This is the roof of a small folding quadcopter, over its electronics. Datum: the aircraft's centre, x to the nose, heights above the floor, mm.

- Closes on the lower body at height 28. Outline: nose x 88.5, tail x -56, half-width 30.7 at the head and 24 at the waist.
- Open at the nose: there the lower body's lamp panels rise to 0.1 under the roof, on both sides of an opening about 16.7 wide for the camera.
- Fastened from below through six posts with 2 mm holes, seats at height 31.5: (-16, ±19.3), (25, ±20.5), (63, ±15). The middle pair has sockets 4.1 wide, 1.5 deep.
- Four arm carriers, 21 wide and 35.5 high, enter its sides from (±60.5, ±48.5) at 57.5° to x. A hard landing pushes the top of a rear one inward with up to 114 N.
- Wires inside rise to 43.
- Propellers sweep circles of 67.5 mm radius about (±85.5, ±87.7), lowest edge over the shell 42.
- A battery 24.6 wide, top at 29.4, enters at the tail and latches behind its wall.
- Keeps down the camera's 4 mm trunnions (x 79.8, height 26). Its 13 mm barrel turns on them and closes the opening together with the roof; with the lens 30° down, the spout on its back stops against the roof at x 72.9, height 32.1.
- 100,000 a year.

The wires want a high roof and the propellers a low one. I run the spine at 46 and let the shoulders fall about half a millimetre for each millimetre outward. Under the blades' path the shell is then near 40, some 2 mm clear.

It is ABS, injection moulded with a 1.2 mm wall. Everything inside hangs from the roof with draft, so the tool pulls straight and parts at the rim.

Six 4 mm bosses take 1.7 mm tapping screws. The middle two enter their sockets as dowels and locate the shell.

The carriers pass through notches with 0.15 mm of clearance. Between the rear pair's ends a 1.2 mm strut crosses the body, so their push doesn't land on a thin roof edge. Two ribs beside the latch stop the battery at 29.6, and two more sit 0.1 mm over the trunnions. The styling groove is 0.6 mm deep and backed inside, so that it doesn't thin the roof.

CAD program (CadQuery, mm):

```python
"""Upper shell."""

import math
import cadquery as cq

WALL, THIN, DRAFT, RIB_DRAFT = 1.2, 1.0, 1.0, 0.5
GAP = 0.1
PILOT = 1.4
BOSS = 4.0
PIVOT_X = 60.5
PIVOT_Y = 48.5
SPLAY = 57.5
CORNERS = {"front left": (1, 1), "rear right": (-1, -1), "front right": (1, -1), "rear left": (-1, 1)}
NOSE_X, TAIL_X, TAIL_HALF, WAIST_HALF, SEAM_Z = 88.5, -56, 13.9, 24, 28
BELLY_Z = 15
HEAD_PLAN = [(NOSE_X, 16.5), (71, 28.8), (29.5, 30.7), (20, WAIST_HALF), (-36.7, WAIST_HALF)]
PLAN = [*HEAD_PLAN, (-47.5, TAIL_HALF), (TAIL_X, TAIL_HALF)]
HULL_PLAN = [*HEAD_PLAN, (-53, 8.7)]
TAIL_STEPS, TAIL_BLEND, PANEL_BLEND = [(-58, 36), (-46.5, 39.4)], 12, 2.5
BACK_LINE = [(-41.5, 42.9), (-30, 44.5), (-15, 45.6), (5, 46.1), (36, 46), (62, 44.1), (92, 39.8)]
SHOULDER_Y = 14.5
SHOULDERS = [(-58, 33, 0.52), (-44, 39.6, 0.52), (-30, 43.3, 0.53), (-16, 44.7, 0.51), (-2, 45.4, 0.49), (12, 46, 0.49),
             (26, 46.3, 0.48), (40, 46.2, 0.48), (54, 45.4, 0.5), (68, 44.1, 0.51), (82, 42.3, 0.52), (96, 40.1, 0.52)]
STYLE_LINE, STYLE_WIDTH, STYLE_DEPTH = [(36.4, 15), (18.5, 25)], 0.7, 0.6
BROW_Z = 41
HULL = {SEAM_Z: (2.2, 1.9), BROW_Z: (-0.14, -0.44)}
SHELL_SCREWS = [(x, s * y) for x, y in ((-16, 19.3), (25, 20.5), (63, 15)) for s in (1, -1)]
POST_Z = 31.5
STRUT_X = -47.5
STUB_R = 9.2
STUB_FLARE = 2.4
CAP_Z = 32.6
CAP_TOP = 35.5
CAP_EDGE = 1.1
CAP_END = -37
CAP_RAMP = -29.5
CAP_ROOT_Z = 33.8
STUB_END = -48
EYE_X = 79.8
EYE_Z = 26
TILT = 30
EYE_BAY, TRUNNION, SPOUT_X, SPOUT_HALF, VISOR_X, VISOR_Z = 8.3, 4, -9, 1.8, 85.2, 29.8
LID_TOP = 29.4
BAY_HALF = 12.5
BAY_TOP = LID_TOP + 0.2
MOUTH_LEAD = 0.6
LATCH_HALF = 8.5


def slope(angle):
    return math.tan(math.radians(angle))


def polar(r, angle):
    return r * math.cos(math.radians(angle)), r * math.sin(math.radians(angle))


def both_sides(half):
    """A closed outline from its left half."""
    return [*half, *[(x, -y) for x, y in reversed(half)]]


def rect(x0, x1, y0, y1):
    (x0, x1), (y0, y1) = sorted((x0, x1)), sorted((y0, y1))
    return [(x0, y0), (x1, y0), (x1, y1), (x0, y1)]


def inset(points, by):
    """An anticlockwise outline with its edges moved in; by: one size, or one for the edge that ends at each point."""
    by = by if isinstance(by, (list, tuple)) else [by] * len(points)
    lines = []
    for (ax, ay), (bx, b_y), d in zip([points[-1], *points], points, by):
        length = math.hypot(bx - ax, b_y - ay)
        nx, ny = (ay - b_y) / length, (bx - ax) / length
        lines.append((nx, ny, nx * ax + ny * ay + d))
    return [((c * e - b * f) / (a * e - b * d), (a * f - c * d) / (a * e - b * d)) for (a, b, c), (d, e, f) in zip(lines, [*lines[1:], lines[0]])]


def stack(levels):
    """A solid with flat facets through outlines at several heights: (z, points)."""
    rings = [[cq.Vector(x, y, z) for x, y in points] for z, points in sorted(levels)]
    sides = [[a[k - 1], a[k], b[k], b[k - 1]] for a, b in zip(rings, rings[1:]) for k in range(len(a))]
    faces = [cq.Face.makeFromWires(cq.Wire.makePolygon(ring, close=True)) for ring in (rings[0][::-1], *sides, rings[-1])]
    return cq.Workplane(obj=cq.Solid.makeSolid(cq.Shell.makeShell(faces)))


def prism(points, z0, z1, draft=DRAFT):
    """The outline at z0, drawn to z1 and narrowing by the draft."""
    return stack([(z0, points), (z1, inset(points, abs(z1 - z0) * slope(draft)))])


def pin(x, y, z0, z1, d, draft=RIB_DRAFT):
    """A round boss or core pin, d across at z0 and narrowing towards z1."""
    length = abs(z1 - z0)
    cone = cq.Solid.makeCone(d / 2, d / 2 - length * slope(draft), length, cq.Vector(x, y, z0), cq.Vector(0, 0, 1 if z1 > z0 else -1))
    return cq.Workplane(obj=cone)


def block(x0, x1, y0, y1, z0, z1):
    return prism(rect(x0, x1, y0, y1), z0, z1, 0)


def mouth(x, y, z, way, d, size=0.3):
    """The lead-in of a hole that opens at z towards way (1 up, -1 down)."""
    return pin(x, y, z + 0.1 * way, z - (size + 0.1) * way, d + 2 * size + 0.2, 45)


def across(points, half):
    """An outline of (x, z) points, drawn out to both sides."""
    return cq.Workplane("XZ", origin=(0, half, 0)).polyline(points).close().extrude(2 * half)


def heading(corner):
    sx, sy = CORNERS[corner]
    return math.degrees(math.atan2(sy * math.sin(math.radians(SPLAY)), sx * math.cos(math.radians(SPLAY))))


def arm_place(corner):
    sx, sy = CORNERS[corner]
    return cq.Location(cq.Vector(sx * PIVOT_X, sy * PIVOT_Y, 0), cq.Vector(0, 0, 1), heading(corner))


def at_stubs(shape):
    """A stub's feature at each corner."""
    return [cq.Workplane(obj=shape.val().moved(arm_place(c))) for c in CORNERS]


def roof_form(wall=0.0, open_nose=False, wide=False):
    """The upper body, or with a wall the room inside it; wide: the roof runs on past the walls."""
    low, reach = SEAM_Z - (1 if wall else 0), 36
    edges = [-1.5 if wide else wall] * len(PLAN) * 2
    if open_nose:
        edges[0] = edges[1] = edges[-1] = -2

    sections = []
    for x, z, fall in SHOULDERS:
        z -= 1.1 * wall
        eave = z - fall * (reach - SHOULDER_Y)
        outline = [(-reach, BELLY_Z), (reach, BELLY_Z), (reach, eave), (0, z + fall * SHOULDER_Y), (-reach, eave)]
        sections.append(cq.Wire.makePolygon([cq.Vector(x, u, v) for u, v in outline], close=True))
    tail = prism(inset(rect(TAIL_X - 1, 30, -TAIL_HALF, TAIL_HALF), wall - (SEAM_Z - low) * slope(DRAFT)), low, 55)

    steps, back = ([(x + 0.35 * wall, z - wall) for x, z in line] for line in (TAIL_STEPS, BACK_LINE))
    side = (
        cq.Workplane("XZ", origin=(0, 40, 0))
        .spline(back)
        .lineTo(back[-1][0], 20)
        .lineTo(steps[0][0], 20)
        .lineTo(*steps[0])
        .lineTo(*steps[1])
        .close()
        .extrude(80)
        .edges(cq.selectors.NearestToPointSelector((steps[1][0], 0, steps[1][1])))
        .fillet(TAIL_BLEND + wall)
    )

    form = (
        cq.Workplane(obj=cq.Solid.makeLoft(sections))
        .union(tail)
        .intersect(side)
        .intersect(prism(inset(both_sides(PLAN), [e - (SEAM_Z - low) * slope(DRAFT) for e in edges]), low, 50))
    )
    if open_nose:  # rounds the upper corners of the lamps' panels
        form = (
            form.edges()
            .filter(lambda e: PLAN[2][0] + 5 < e.Center().x < PLAN[1][0] - 5 and abs(e.Center().y) > WAIST_HALF and e.Center().z > SEAM_Z)
            .fillet(PANEL_BLEND - wall + WALL)
        )
    return form


def cap_form(grow):
    """The notch in the upper shell for the upper cheek of a stub, larger than the cheek by grow."""
    end, knee, low = CAP_END - 2, CAP_TOP - CAP_EDGE + grow, SEAM_Z - 1
    r = STUB_R + grow + (CAP_Z - low) * slope(DRAFT)
    x, y = polar(r, 90 - STUB_FLARE)
    root = y + (x - end) * slope(STUB_FLARE)
    ramp = across([(STUB_END, CAP_ROOT_Z), (CAP_END + 1, CAP_ROOT_Z), (CAP_RAMP, CAP_TOP), (CAP_RAMP, CAP_TOP + 1), (STUB_END, CAP_TOP + 1)], 15)
    return (
        cq.Workplane("XY", origin=(0, 0, low))
        .moveTo(x, -y)
        .threePointArc((r, 0), (x, y))
        .lineTo(end, root)
        .lineTo(end, -root)
        .close()
        .extrude(knee - low, taper=DRAFT)
        .faces(">Z")
        .wires()
        .toPending()
        .extrude(CAP_EDGE, taper=45)
        .cut(ramp.translate((0, 0, grow)))
    )


def style_strip(width):
    """A band along the seam that crosses the roof behind the head."""
    (x0, y0), (x1, y1) = STYLE_LINE
    wide, mitre = width * math.hypot(x1 - x0, y1 - y0) / (y1 - y0), 0.29 * width
    return both_sides([(x0 + width / 2, y0 + mitre), (x1 + wide / 2, y1), (x1 - wide / 2, y1), (x0 - width / 2, y0 - mitre)])


def upper_features():
    """Bosses and ribs under the roof."""
    top = 47
    spout_x = EYE_X + SPOUT_X * math.cos(math.radians(TILT)) + SPOUT_HALF * math.sin(math.radians(TILT))
    spout_z = EYE_Z - SPOUT_X * math.sin(math.radians(TILT)) + SPOUT_HALF * math.cos(math.radians(TILT))
    ribs = [(rect(VISOR_X, VISOR_X + THIN, -EYE_BAY + 0.3, EYE_BAY - 0.3), VISOR_Z), (rect(spout_x - 0.7, spout_x + 0.3, -3, 3), spout_z)]
    for s in (1, -1):
        ribs.append((rect(EYE_X - 1.8, EYE_X + 1.8, s * (EYE_BAY + 0.2), s * (EYE_BAY + 0.2 + THIN)), EYE_Z + TRUNNION / 2 + GAP))
    return [pin(x, y, POST_Z, top, BOSS, -RIB_DRAFT) for x, y in SHELL_SCREWS] + [prism(outline, z, top, -RIB_DRAFT) for outline, z in ribs]


def make_upper_shell():
    roof, wide_roof = roof_form(), roof_form(wide=True)
    shell = roof.cut(roof_form(WALL, True))
    under_roof = roof.translate((0, 0, -WALL / 2))
    for feature in upper_features():
        shell = shell.union(feature.intersect(under_roof))

    # backs the seam
    backing = (
        prism(style_strip(STYLE_WIDTH + 2), 36, 50, 0)
        .intersect(roof_form(0.2).translate((0, 0, -0.9)))
        .cut(wide_roof.translate((0, 0, -WALL - STYLE_DEPTH)))
    )
    shell = shell.union(backing)

    # The brow and the ends of the side walls lean with the nose
    lean = [(z, inset(both_sides(HULL_PLAN), [*HULL[z], *[-8] * 9, HULL[z][1]])) for z in (SEAM_Z, BROW_Z)]
    shell = shell.cut(block(60, 95, -40, 40, SEAM_Z, BROW_Z).cut(stack(lean)))
    for notch in at_stubs(cap_form(0.15)):
        shell = shell.cut(notch)

    # The strut on which the rear caps butt, and two ribs that hold the pack down beside its latch
    room, end = roof_form(WALL / 2).translate((0, 0, -WALL / 2)), CAP_END - 0.15
    strut = prism(rect(STRUT_X, STRUT_X + WALL, -WAIST_HALF, WAIST_HALF), CAP_Z - 0.5, 47, -RIB_DRAFT).intersect(room)
    for cap in at_stubs(across([(end - 0.5, CAP_Z - 0.6), (end, CAP_Z), (CAP_END, 47), (0, 47), (0, CAP_Z - 0.6)], 12)):
        strut = strut.cut(cap)
    shell = shell.union(strut)
    for s in (1, -1):
        rib = prism(rect(TAIL_X + 0.6, STRUT_X + THIN, s * (LATCH_HALF + 1.2), s * (LATCH_HALF + 1.2 + THIN)), BAY_TOP, 47, -RIB_DRAFT)
        shell = shell.union(rib.intersect(room))
    shell = shell.cut(prism(rect(TAIL_X - 2, TAIL_X + 3, -BAY_HALF, BAY_HALF), SEAM_Z - 1, BAY_TOP))
    shell = shell.cut(across([(TAIL_X - 1, BAY_TOP), (TAIL_X + MOUTH_LEAD, BAY_TOP), (TAIL_X - 1, BAY_TOP + MOUTH_LEAD + 1)], BAY_HALF - 0.1))

    style_groove = prism(style_strip(STYLE_WIDTH), 39.5, 50, -DRAFT).cut(wide_roof.translate((0, 0, -STYLE_DEPTH)))
    shell = shell.cut(style_groove)
    for x, y in SHELL_SCREWS:
        shell = shell.cut(pin(x, y, POST_Z, POST_Z + 9.6, PILOT)).cut(mouth(x, y, POST_Z, -1, PILOT))
    return shell


result = make_upper_shell()
```
